A nest plate hangs 15 mm below a moving aluminium plate, and this spacer fixes its position at the left front corner; a matching spacer does so on the right. From the spacer's centre, x to the right and y to the rear, the upper plate has M5 clearance holes at (±12, 0) and 5 mm dowel holes at (12, -12) and (-12, 12). The nest plate has M5 clearance holes at (0, ±12) and a dowel hole at (-12, -12), in a seat 3 mm deep that will be cut to suit. Screws come from above and from below. A screwdriver working behind the spacer levers the nest down, away from it, with about 90 N. The shop needs 60 a year.

Height matters most here, because the nest tilts if the two spacers differ. The block is 18 mm high: 15 mm of gap plus the 3 mm that sinks into the nest. It is milled from 6061 and faced with the same tool offsets as its mate.

A 40 mm square holds both screw patterns and leaves 8 mm from each hole's centre to the edge. The four M5 threads run right through, so screws from either side find plenty of thread. The 90 N pull is small beside the 2 kN or so that one M5 screw gives at a gentle 2 N m.

Dowels set the position. Their holes are reamed to 4.985 mm for a press fit and go right through, with a small lead-in on the side where each pin enters. The upright corners have a 3 mm radius. Anodising is masked at the fits.

CAD program (CadQuery, mm):

```python
"""Left block."""

import cadquery as cq

SIDES = (-1, 1)
DOWEL_PRESS = 4.985
LEAD_IN = 0.3
BLOCK_W = 40
BLOCK_H = 18
BLOCK_R = {-1: 3, 1: 5}
BLOCK_UPPER_SCREWS = [(-12, 0), (12, 0)]
BLOCK_LOWER_SCREWS = [(0, -12), (0, 12)]
BLOCK_UPPER_DOWELS = [(-12, -12), (12, 12)]
BLOCK_LOWER_DOWELS = [(12, -12)]


def handed(points, sides=SIDES):
    """Points of the right side, for the sides asked for."""
    return [(side * x, y) for side in sides for x, y in points]


def from_below(points):
    """Points as seen on the bottom face, where y is turned over."""
    return [(x, -y) for x, y in points]


side = -1

block = (
    cq.Workplane("XY")
    .box(BLOCK_W, BLOCK_W, BLOCK_H, centered=(True, True, False))
    .edges("|Z")
    .fillet(BLOCK_R[side])
    .faces(">Z")
    .workplane(origin=(0, 0, 0))
    .pushPoints(BLOCK_UPPER_SCREWS + BLOCK_LOWER_SCREWS)
    .hole(5)
)

block = (
    block.faces(">Z")
    .workplane(origin=(0, 0, 0))
    .pushPoints(handed(BLOCK_UPPER_DOWELS, [side]))
    .cskHole(DOWEL_PRESS, DOWEL_PRESS + 2 * LEAD_IN, 90)
    .faces("<Z")
    .workplane(origin=(0, 0, 0))
    .pushPoints(from_below(handed(BLOCK_LOWER_DOWELS, [side])))
    .cskHole(DOWEL_PRESS, DOWEL_PRESS + 2 * LEAD_IN, 90)
)

result = block
```
